Lid of a toy's tilting head, over its solar panel. Datum: tilt axis; x backward, z up, mm.
- Panel 52x45x2, lying at z=4.7, centred x=-12.4; cells cover 48x42.
- Head base: 54.4 wide, back x=24.7. Seam (x,z): (-45,6.9) (-24,4.7) (-20.2,4.7) (-13.7,-0.8) (-8,-0.8) (-4.5,4.7) (4.5,4.7) (9,8.6) (14.2,8.6) (14.8,4.7) (28,4.7). Sockets: 2 mm at x=-17 and 9.5, y=±24. Front slots: 2.1 wide at y=±7.7 and ±18.
- Ear journals, 5 mm, lie on the tilt axis; between neck and base, y=±22.75 to ±24.45 is free.
- Knob pegs: 3.8 mm, at (19.2, 8.2), catching 3.3 inside y=±27.2.
- Contact pins: 1.3 mm, upright at (21.4, ±19.3), with 0.6 mm collars below.
- Stop the 7 mm wide neck where its back reaches z=4.5 at x=17.

The lid must let light in, hold the panel down and lock to the base without screws. I mould it in ABS with 1.2 mm walls, and a slide on each side for the knob and ear holes.

The window is about 43 x 48 mm. It clears the cells except for some 0.7 mm of the front one, under the brow. A frame along its sides and back, and the tails of the brow ribs at its front, end 0.25 mm above the panel, so the panel is kept in but not squeezed.

Four ribbed pegs only locate the lid. The lock is a 1.2 mm tongue on each side, which hangs in the free gap and has a 5.25 mm hole. Once the ear's journal passes through, the lid cannot lift.

Two ribs behind the panel keep it from sliding back, and their feet meet the neck at the required height. Four brow ribs drop into the base's slots. Short bosses grip the contact pins, whose collars bear under the roof when a lead is pulled. Humps round the knobs and beside the contacts rise above the roof.

The model, in CadQuery:

```python
"""Head top."""

from math import cos, radians, tan
import cadquery as cq

WALL = 1.2
DRAFT, FINE_DRAFT = 1, 0.7  # degrees; the less on hubs, ribs and core pins
EDGE = 0.5  # from the tails of the brow ribs to the brow's rear edge
LEAD = 0.3  # lead-in chamfer
PLAY = 0.25  # running clearance, on a diameter and at each face
SLIP = 0.1  # clearance of a solid peg, shank or tab
CRUSH, CRUSH_L, CRUSH_D = 0.08, 0.8, 0.5  # interference, bearing length and width of a solid peg's three ribs: about 10 N a peg
SOCKET = 3.8
SEAT_L = 2.9  # the straight part of a socket
RECESS_D = 4.7
RING_D = 5
WEB = 1.4
NECK_W = 6
NECK_SLANT = 50
TRUNNION_Y = 22.75
TILT_UP = 55
HEAD_Y = 27.2
HEAD_FRONT = -41.2
HEAD_BACK = 24.7
HEAD_TOP = 10.7
FACE_X = -20.2
VISOR_Z, VISOR_RISE = 3.2, 0.3
DECK_Z = 4.7  # the solar panel lies here
SEAM = [(-45, 6.9), (-24, DECK_Z), (FACE_X, DECK_Z), (-13.7, -0.8), (-8, -0.8), (-4.5, DECK_Z), (4.5, DECK_Z),
        (9, 8.6), (14.2, 8.6), (14.8, DECK_Z), (28, DECK_Z)]
SOLAR_L, SOLAR_W, SOLAR_T, SOLAR_X = 52, 45, 2, -12.4
SOLAR_ROOM = 0.5  # at each of its edges
STOP_Y, STOP_L = 1.8, 3  # the two ribs that stop the panel and the neck, and the length of their feet
BROW_L, BROW_CROWN = 5.5, 1.6
BROW_RIB_YS, BROW_RIB_W = (-18, -7.7, 7.7, 18), 1.6
BROW_RIB_BACK = SOLAR_X - SOLAR_L / 2 - SOLAR_ROOM
HEAD_PEG_XS, HEAD_PEG = (-17, 9.5), 2
HEAD_PEG_Y = SOLAR_W / 2 + SOLAR_ROOM + HEAD_PEG / 2
EAR_ARCH, GROOVE_W, GROOVE_DEPTH = [(-12, -1), (-12.6, 4), (-8.7, 7.4), (-1, 8.8)], 0.7, 0.3
KNOB_SEAT = 3.3
EAR_HOLE, CHEEK_W = RING_D + PLAY, 8.8
TONGUE_Y = TRUNNION_Y + PLAY
KNOB_X = 19.2
KNOB_Z = 8.2
KNOB_LUG_D = 7.2
KNOB_LUG_W = 5.2
KNUCKLE_YS, KNUCKLE_TOP = (9, 16), 13  # two more humps on the back of the head, inside the contact pins
CONTACT_X, CONTACT_Y, CONTACT_D, CONTACT_SEAT_Z = 21.4, 19.3, 1.3, 11.8
CONTACT_GRIP = 0.02


def block(x0, x1, y0, y1, z0, z1):
    """A box between limits."""
    middle = ((x0 + x1) / 2, (y0 + y1) / 2, (z0 + z1) / 2)
    return cq.Workplane("XY", origin=middle).box(abs(x1 - x0), abs(y1 - y0), abs(z1 - z0))


def turned(*outline):
    """A solid of revolution about z, from (radius, z) corners."""
    return cq.Workplane("XZ").polyline(outline).close().revolve(360, (0, 0), (0, 1))


def drafted(x0, x1, y0, y1, start, end, taper=DRAFT, radius=0):
    """A rectangle between limits at its full size on z = start, narrowing toward z = end."""
    outline = cq.Workplane("XY", origin=((x0 + x1) / 2, (y0 + y1) / 2, start)).rect(
        abs(x1 - x0) - 2 * radius, abs(y1 - y0) - 2 * radius)
    if radius:
        outline = outline.offset2D(radius)
    return outline.extrude(end - start, taper=taper)


def post(diameter, start, end, taper=DRAFT):
    """A round boss or core pin that narrows from start to end."""
    return turned((0, start), (diameter / 2, start), (diameter / 2 - abs(end - start) * tan(radians(taper)), end), (0, end))


def peg(diameter, root, tip, taper=0):
    """A pin with a lead-in at its tip: straight if it grips, drafted if it runs."""
    r, lead = diameter / 2 - (abs(tip - root) - LEAD) * tan(radians(taper)), LEAD if tip > root else -LEAD
    return turned((0, root), (diameter / 2, root), (r, tip - lead), (r - LEAD, tip), (0, tip))


def ribbed_peg(socket, root, mouth, tip):
    """A solid peg that slips into its socket; three ribs are crushed just inside the mouth, so that a thumb seats it."""
    way, r = 1 if tip > root else -1, CRUSH_D / 2
    end = mouth + way * (LEAD + CRUSH_L)
    pin = peg(socket - SLIP, root, tip, taper=FINE_DRAFT)
    rib = turned((0, root), (r, root), (r, end), (r / 3, end + way * LEAD), (0, end + way * LEAD))
    rib = rib.translate(((socket + CRUSH) / 2 - r, 0, 0))
    for angle in (90, 210, 330):
        pin = pin.union(rib.rotate((0, 0, 0), (0, 0, 1), angle))
    return pin


def bore(diameter, mouth, end):
    """The room of a socket: a lead-in, then the straight seat."""
    r, way = diameter / 2, 1 if end > mouth else -1
    return turned((0, mouth), (r + LEAD, mouth), (r, mouth + way * LEAD), (r, end), (0, end))


def across(*outline, width=2 * HEAD_Y + 4):
    """A side view of the head, (x, z) corners, drawn out across it."""
    return cq.Workplane("XZ").polyline(outline).close().extrude(width / 2, both=True)


def seam_side(z, width=2 * HEAD_Y + 4):
    """All that lies between the head's seam and the height z."""
    return across(*SEAM, (SEAM[-1][0], z), (SEAM[0][0], z), width=width)


def head_block(start, end, inset=0, front=HEAD_FRONT):
    return drafted(front, HEAD_BACK - inset, inset - HEAD_Y, HEAD_Y - inset, start, end, radius=0.8)


def neck_edge(tilt, side):
    """Slope and height at x = 0 of the neck's back (side 1) or front (side -1), as the tilted head sees it."""
    angle = radians(tilt - NECK_SLANT)
    return tan(angle), side * NECK_W / 2 / cos(angle)


def crown(top, half, front, length):
    """The arch of the brow, seen from the front, drawn out backward."""
    return (
        cq.Workplane("YZ", origin=(front, 0, 0))
        .moveTo(-half, top)
        .threePointArc((0, top + BROW_CROWN), (half, top))
        .lineTo(half, top - 0.7)
        .lineTo(-half, top - 0.7)
        .close()
        .extrude(length)
    )


HEAD_PEGS = [(x, side * HEAD_PEG_Y) for x in HEAD_PEG_XS for side in (1, -1)]

under, hold = HEAD_TOP - WALL, DECK_Z + SOLAR_T + PLAY
window_y, window_back, brow_back = SOLAR_W / 2 - 1, SOLAR_X + SOLAR_L / 2 - 1, HEAD_FRONT + BROW_L
stop_x = SOLAR_X + SOLAR_L / 2 + SOLAR_ROOM
slope, height = neck_edge(TILT_UP, 1)

top = head_block(-1, HEAD_TOP)
top = top.union(crown(HEAD_TOP, HEAD_Y - 1, HEAD_FRONT + 0.2, BROW_L - 0.2))
top = top.cut(head_block(-1, under, WALL, HEAD_FRONT - 2))
top = top.cut(crown(under, HEAD_Y - 2, HEAD_FRONT, BROW_L))
top = top.cut(seam_side(-5))

# holds the solar panel down
top = top.union(drafted(brow_back + 0.3, window_back + WALL, -window_y - WALL, window_y + WALL, under, hold))
top = top.cut(drafted(brow_back - 0.1, window_back, -window_y, window_y, HEAD_TOP + 2, hold - 1))

for y in BROW_RIB_YS:
    root = under + BROW_CROWN * (1 - (y / HEAD_Y) ** 2) + 0.4
    rib = drafted(HEAD_FRONT + 0.3, BROW_RIB_BACK, y - BROW_RIB_W / 2, y + BROW_RIB_W / 2, root, VISOR_Z + VISOR_RISE)
    tail = drafted(BROW_RIB_BACK - 1, brow_back - EDGE, y - WALL / 2, y + WALL / 2, root, hold)
    top = top.union(rib).union(tail)

for x, y in HEAD_PEGS:
    side = 1 if y > 0 else -1
    bridge = drafted(x - 1.5, x + 1.5, side * (window_y + WALL / 2), side * (HEAD_Y - WALL / 2), under, hold)
    # room for the base's wall
    bridge = bridge.cut(seam_side(-5, 2 * WALL).translate((0, side * (HEAD_Y - PLAY), 0)))
    pin = ribbed_peg(HEAD_PEG, hold, DECK_Z, DECK_Z - SEAT_L)
    pin = pin.rotate((0, 0, 0), (0, 0, 1), 90 - side * 90).translate((x, y, 0))
    top = top.union(bridge).union(pin)

for y in (STOP_Y, -STOP_Y):  # two ribs behind the solar panel; the neck meets their feet as the head looks up
    rib = drafted(window_back + WALL / 2, HEAD_BACK - WALL / 2, y - WALL / 2, y + WALL / 2, under, hold, taper=FINE_DRAFT)
    stop = drafted(stop_x, stop_x + STOP_L, y - WALL / 2, y + WALL / 2,
                   under, height + slope * (stop_x + STOP_L), taper=FINE_DRAFT)
    top = top.union(rib).union(stop)

above = block(0, HEAD_BACK, -HEAD_Y, HEAD_Y, under, 2 * HEAD_TOP)

for side in (1, -1):
    lug = drafted(KNOB_X - KNOB_LUG_D / 2, HEAD_BACK - WALL / 2,
                  side * (HEAD_Y - KNOB_SEAT), side * (HEAD_Y - WALL / 2), under, DECK_Z)
    top = top.union(lug)

    # a tongue on the ear's journal locks the top to the base
    root = drafted(-CHEEK_W / 2, CHEEK_W / 2, side * (window_y + WALL / 2), side * (TONGUE_Y + WALL + 0.1), under, hold)
    tongue = drafted(0.1 - CHEEK_W / 2, CHEEK_W / 2 - 0.1, side * TONGUE_Y, side * (TONGUE_Y + WALL + 0.05),
                     hold, -CHEEK_W / 2, taper=FINE_DRAFT)
    top = top.union(root).union(tongue)
    top = top.cut(bore(EAR_HOLE, TONGUE_Y + WALL + 0.1, TONGUE_Y).rotate((0, 0, 0), (1, 0, 0), -side * 90))

    hump = (
        cq.Workplane("XZ", origin=(KNOB_X, side * (HEAD_Y - 0.25), KNOB_Z))
        .circle(KNOB_LUG_D / 2)
        .extrude(side * (KNOB_LUG_W - 0.25))
        .intersect(above)
    )
    top = top.union(hump)

    # the knuckle is hollow from below
    knuckle, hollow = (
        cq.Workplane("XZ", origin=(KNOB_X, side * (KNUCKLE_YS[0] + inset), KNUCKLE_TOP - KNOB_LUG_D / 2))
        .circle(KNOB_LUG_D / 2 - inset)
        .extrude(-side * (KNUCKLE_YS[1] - KNUCKLE_YS[0] - 2 * inset))
        .intersect(above)
        for inset in (0, WALL)
    )
    top = top.union(knuckle).cut(hollow)

    socket = bore(SOCKET, HEAD_Y - 0.1, HEAD_Y - KNOB_SEAT)
    top = top.cut(socket.rotate((0, 0, 0), (1, 0, 0), -side * 90).translate((KNOB_X, 0, KNOB_Z)))
    # room for the knob's barbs
    top = top.cut(block(KNOB_X - RECESS_D / 2, KNOB_X + RECESS_D / 2,
                        side * (HEAD_Y - KNOB_SEAT), side * (HEAD_Y - KNOB_SEAT - WEB),
                        under, KNOB_Z + SOCKET / 2 + 0.1))

    contact = (CONTACT_X, side * CONTACT_Y, 0)
    top = top.union(post(4, under, CONTACT_SEAT_Z).translate(contact))
    top = top.cut(bore(CONTACT_D - CONTACT_GRIP, under, CONTACT_SEAT_Z).translate(contact))

    # groove round the ear
    arch = (
        cq.Workplane("XZ", origin=(0, side * HEAD_Y, 0))
        .polyline([*EAR_ARCH, *((x + GROOVE_W, z - GROOVE_W / 2) for x, z in reversed(EAR_ARCH[1:])),
                   (EAR_ARCH[0][0] + GROOVE_W, -1)])
        .close()
        .extrude(side * GROOVE_DEPTH)
    )
    top = top.cut(arch)

result = top
```
